This piece joins a metal bellows to the back of an orbiting scroll, seals vacuum outside from air inside, and passes on the bellows' hold that keeps the scroll from spinning. The scroll's flat back is the datum. It reaches out to 180 mm diameter and has a spigot of 111.94 mm, 3 mm long, and six M4 threads on a 168 mm circle. The bellows ends 6.5 mm behind it; it measures 114 mm inside and 140 mm outside, has two plies of 0.2 mm and is welded on. Everything moves in a circle of 6.5 mm radius at 1,800 rpm, inside a housing of 102 mm radius. The yearly need is 400.

Weldability decides the material: 304L, turned from hollow bar, with the holes drilled.

A 112 mm bore locates on the scroll's spigot. The disc is 179 mm across and 4 mm thick, enough to leave 3.2 mm of metal outside the screw holes. While orbiting it reaches 96 mm radius and clears the housing by 6 mm. It weighs about 0.57 kg, so the orbit pulls on it with 0.57 × 188² × 0.0065 = 131 N, which spigot and screws share.

The groove takes a 124 x 2 mm O-ring. That puts the seal almost under the bellows' mean diameter of 127 mm, so air pressure hardly loads the screws. On the bellows' side a lip 0.5 mm thick stands before a groove 2 mm deep, so that it melts together with the thin plies.

The model, in OpenSCAD:

```openscad
// Front bellows flange. The bellows ends at z = 0, and the scroll's flat back lies at z = 6.5.
// Only PLATE_BACK and BELLOWS_Z count from elsewhere, the front face of the pump's housing.

$fn = 180;
eps = 0.01;

CLEAR_4 = 4.5;  // clearance hole for M4
LIP_T = 0.5;  // weld lips for the bellows
LIP_GROOVE = 2;
LIP_H = LIP_T + LIP_GROOVE;
PLATE_BACK = -12;
BELLOWS_Z = [-146.5, -18.5];
BELLOWS_D = [114, 140];
FRONT_BELLOWS_SCREWS = [for (k = [0:5]) 84 * [cos(60 * k), sin(60 * k)]];

module rod(d, z0, z1) {
    translate([0, 0, z0])
        cylinder(d = d, h = z1 - z0);
}

module bore(d, z0, z1, spots = [[0, 0]]) {
    for (spot = spots)
        translate(spot)
            rod(d, z0 - eps, z1 + eps);
}

// Groove in an upper face that squeezes an O-ring by a quarter.
module seal_groove(inner_d, cord, face) {
    wide = max(1.3 * cord, 1.5);
    depth = 0.75 * cord;
    translate([0, 0, face - depth])
        rotate_extrude()
            translate([inner_d / 2, 0])
                square([wide, depth + eps]);
}

// A thin lip on a neck, which melts with the end of a bellows.
module weld_lip(d) {
    rod(d - 2 * LIP_GROOVE, 0, LIP_H + eps);
    rod(d, 0, LIP_T);
}

BELLOWS_SEAL = 124;
BELLOWS_SPIGOT = 112;

t = PLATE_BACK - BELLOWS_Z[1];

difference() {
    union() {
        rod(179, LIP_H, t);
        weld_lip(BELLOWS_D[1]);
    }
    bore(BELLOWS_SPIGOT, 0, t);
    seal_groove(BELLOWS_SEAL, 2, t);
    bore(CLEAR_4, 0, t, FRONT_BELLOWS_SCREWS);
}
```
